The front end of a two-stage vane vacuum pump needs a plate that closes the second stage, holds the last shaft bearing and carries a gear oil pump. Positions are x/y in mm from the shaft axis, seen from the front.

- Rear: iron stator, bore Ø96, centre 0/−6. The rotor runs on this face.
- M8 tie rods with nuts in front: ±52/67, ±43/−52. Ø6 dowels stand 10.5 out of the stator at −60/22 and 0/−68.
- Bush: Ø26 × 13.8, with a 4 mm wide oil groove round its middle, 145 N. At its front end the shaft steps from Ø20 to Ø8.
- Gears: root Ø21.9, 10 wide, at 0/0 and 0/−25. They run on the front face; the lower turns on an Ø8 × 20 pin.
- Pump cover: M5 at ±20/14 and ±20/−48; Ø4 dowels at −21/0 and 21/−32.
- Oil leaves the pump at 19/0, 2.6 bar, for the bush and a Ø6 gallery in the stator at 60/0.
- 1 Pa behind; 80 °C.
- 3,000 a year.

Vacuum lies on one side of this plate and pressure oil on the other, so few holes may go right through. I sand-cast it in grey iron to match the stator, and finish both faces flat for rotor and gears.

**Bearing.** The bush goes in from the rear, into a 14 mm deep bore. The 2 mm left in front has only a 10 mm hole for the thin shaft end. A 26 mm hole would reach past the gear's 21.9 mm root circle and let oil escape under the teeth.

**Oil.** One 5 mm hole from the right edge meets the gallery, the pump's outlet and the bush. A plug closes its mouth.

**Blind holes.** The idler pin's hole is 10.5 mm deep and leaves 5.5 mm of iron in front of the second stage. The dowel holes and cover threads also end inside the 16 mm plate.

**Joint.** A groove in the rear face, 1.55 mm deep, squeezes a 2 mm O-ring by 22.5%.

CAD program (build123d, mm):

```python
"""End plate."""

import functools
import math
from build123d import *

PITCH = {5: 0.8, 6: 1, 8: 1.25}
CLEAR, SPOT_FACE = {5: 5.5, 6: 6.6, 8: 9}, {5: 11, 6: 11, 8: 14}
SAND_STOCK = 2
THREAD = {"casing": 22, "frame": 10, "plug": 14, "tie rod": 17, "flange": 12.5, "plate": 18, "base": 23, "motor": 17, "foot": 8,
          "handle": 9.5, "guide": 12, "needle": 11, "stop": 17, "oilway": 13, "deck": 10.5, "reed": 9, "shroud": 10, "eye": 17, "oil pump": 9, "hub": 10, "earth": 11}  # tapped depths
INLET = (40, -47)
OILWAY = 5
BALLAST_DUCT = (-44, 44)
DUCT_D = 6
BALL_POCKET = 9
PLATE_T = 16
ROTOR_D = 84
JOURNAL = 20
LENGTH, BORE = {1: 95, 2: 30}, {1: 100, 2: 96}  # the stages sweep 360 and 83 cm3 a turn, clockwise as seen from the front
OFFSET = {n: (BORE[n] - ROTOR_D) / 2 for n in BORE}
BLOCK_R = 58
BLOCK_SIDE = 60
BLOCK_TOP = 66
EAR_R = 9
DECK = 68
DECK_W = 80
TIE_RODS = [(-52, 67), (52, 67), (-43, -52), (43, -52)]
DOWELS = [(-60, 22), (0, -68)]
DOWEL_D = 6
GALLERY = (60, 0)
PIN_HOLE = {"bulkhead": 6, "plate": 9, "stack": 11, "idler": 10.5}
GALLERY_MOUTH = 71
PLUG_SEAT = 70
BUSH_D = 26
BUSH_SEAT = 14
SHAFT_HOLE = JOURNAL + 0.5
GEAR_SHAFT_HOLE = 10
SUCTION = (INLET[0], 46)
SUCTION_D = 25
TRANSFER = [(-24, 53), (30, 53)]
TRANSFER_W = 12
JOINT_GROOVE = (2.5, 1.55)
JOINT_LAND = 3.5
MODULE = 1.25
TEETH = 20
GEAR_BORE = 8
IDLER = (0, -MODULE * TEETH)
OIL_OUT = (19, 0)
OIL_IN = (0, -48)
OIL_SCREWS, OIL_DOWELS = [(x, y) for y in (OIL_IN[1], 14) for x in (-20, 20)], [(-21, 0), (21, -32)]
PEG_D = 4
PEG_IN = 5
UP, DOWN = (Align.CENTER, Align.CENTER, Align.MIN), (Align.CENTER, Align.CENTER, Align.MAX)


def front(z):
    return Plane.XY.offset(z)


def on_front(points, z):
    return [Pos(x, y, z) for x, y in points]


def on_back(points, z):
    return [Pos(x, y, z) * Rot(180, 0, 0) for x, y in points]


def on_side(points, x):
    return [Pos(x, y, z) * Rot(0, math.copysign(90, x), 0) for y, z in points]


def holes(places, d, depth):
    with Locations(*places):
        Cylinder(d / 2, depth, align=DOWN, mode=Mode.SUBTRACT)


def tapped(places, d, depth):
    holes(places, d, depth)
    holes(places, round(d - PITCH[d] + 0.01, 1), depth + 2.5 * PITCH[d])


def spot_faces(places, d, height=10):
    with Locations(*places):
        Cylinder(d / 2, height, align=UP, mode=Mode.SUBTRACT)


def bosses(places, d, height, draft=2, mode=Mode.ADD):
    with Locations(*places):
        Cone(d / 2, d / 2 - height * math.tan(math.radians(draft)), height, align=UP, mode=mode)


def drafted(sketch, start, end, draft):
    """A prism along z that narrows from start to end."""
    with BuildPart(mode=Mode.PRIVATE) as prism:
        with BuildSketch():
            add(sketch)
        extrude(amount=abs(end - start), taper=draft)
        if end < start:
            mirror(about=Plane.XY, mode=Mode.REPLACE)
    return Pos(0, 0, start) * prism.part


def patch(x0, x1, y0, y1, r=0):
    with BuildSketch(mode=Mode.PRIVATE) as sketch:
        with Locations(((x0 + x1) / 2, (y0 + y1) / 2)):
            Rectangle(abs(x1 - x0), abs(y1 - y0))
        if r:
            fillet(sketch.vertices(), r)
    return sketch.sketch


def belt(*circles):
    """The outline of a belt round (centre, radius) circles, given anticlockwise."""
    corners = []
    for (a, r), (b, s) in zip(circles, circles[1:] + circles[:1]):
        span = Vector(b) - Vector(a)
        out = span.normalized().rotate(Axis.Z, -math.degrees(math.acos((r - s) / span.length)))
        corners.append((Vector(a) + out * r, Vector(b) + out * s))
    with BuildSketch(mode=Mode.PRIVATE) as sketch:
        with BuildLine():
            for (start, end), (following, _) in zip(corners, corners[1:] + corners[:1]):
                Line(start, end)
                TangentArc(end, following, tangent=end - start)
        make_face()
    return sketch.sketch


def is_corner(sketch, vertex):
    a, b = [edge % end for edge in sketch.edges() for end in (0, 1) if (edge @ end - Vector(vertex)).length < 1e-4]
    return a.cross(b).length > 0.05


@functools.cache
def block_casting(stage=0):
    """The casting of a stator or, with no stage, of all three plates; it parts at half its length."""
    length, top = (LENGTH[stage], DECK + SAND_STOCK + 0.5) if stage else (PLATE_T, BLOCK_TOP)
    with BuildSketch() as section:
        with Locations((0, -OFFSET[1])):
            Circle(BLOCK_R)
            Rectangle(2 * BLOCK_R, top + OFFSET[1], align=(Align.CENTER, Align.MIN))
        add(patch(0, BLOCK_SIDE, 0, top))
        with Locations(*TIE_RODS, *DOWELS, (GALLERY_MOUTH - EAR_R, 0)):
            Circle(EAR_R)
        fillet([v for v in section.vertices() if is_corner(section, v)], 3)
    with BuildPart() as block:
        add(drafted(section.sketch, length / 2, length + SAND_STOCK, 1.1))
        if stage:
            bosses([Pos(0, -OFFSET[stage], length / 2)], BORE[stage] - 6, length, -1.5, Mode.SUBTRACT)
        mirror(about=front(length / 2))
    return block.part


def block(stage=0):
    length = LENGTH.get(stage, PLATE_T)
    with BuildPart(mode=Mode.PRIVATE) as piece:
        add(block_casting(stage))
        extrude(patch(-80, 80, -80, 80), length, mode=Mode.INTERSECT)
        extrude(patch(-DECK_W / 2, DECK_W / 2, DECK, 80), length, mode=Mode.SUBTRACT)
        holes(on_front(TIE_RODS, length), CLEAR[8], length)
    return piece.part


def oilway(x):
    """A plugged hole from a plate's edge to the groove round its bush."""
    mouth = on_side([(0, PLATE_T / 2)], x)
    spot_faces(mouth, SPOT_FACE[6])
    holes(mouth, OILWAY, abs(x))
    holes(mouth, 6, THREAD["oilway"])


def joint_loop(suction, grow=0):
    """What a joint's O-ring encloses: the bore, with the suction duct or with the transfer and ballast ducts.
    This plate's joint has only the bore, but takes the same ring as the joints with transfer and ballast ducts."""
    ducts = [(SUCTION, SUCTION_D)] if suction else [(TRANSFER[1], TRANSFER_W), (TRANSFER[0], TRANSFER_W), (BALLAST_DUCT, BALL_POCKET)]
    return belt(*[(centre, (d + grow) / 2 + JOINT_LAND) for centre, d in [((0, -OFFSET[1]), BORE[1]), *ducts]])


def joint_groove(z, suction=False):
    width, depth = JOINT_GROOVE
    extrude(Pos(0, 0, z) * (joint_loop(suction, width) - joint_loop(suction, -width)), depth, both=True, mode=Mode.SUBTRACT)


def bearing_plate(last=False):
    """The bush is pressed against a shoulder; in the last plate this is the face that the oil gears run on."""
    with BuildPart(mode=Mode.PRIVATE) as plate:
        add(block())
        Hole((GEAR_SHAFT_HOLE if last else SHAFT_HOLE) / 2)
        holes(on_back([(0, 0)], 0) if last else on_front([(0, 0)], PLATE_T), BUSH_D, BUSH_SEAT)
        holes(on_back(DOWELS, 0), DOWEL_D, PIN_HOLE["stack"] if last else PLATE_T)
        oilway(PLUG_SEAT)
    return plate.part


with BuildPart() as plate:
    add(bearing_plate(last=True))
    joint_groove(0)
    holes(on_back([GALLERY], 0), DUCT_D, PLATE_T / 2 + 1)
    holes(on_front([OIL_OUT], PLATE_T), OILWAY, PLATE_T / 2)
    holes(on_front([IDLER], PLATE_T), GEAR_BORE, PIN_HOLE["idler"])
    holes(on_front(OIL_DOWELS, PLATE_T), PEG_D, PEG_IN)
    tapped(on_front(OIL_SCREWS, PLATE_T), 5, THREAD["oil pump"])

result = plate.part
```
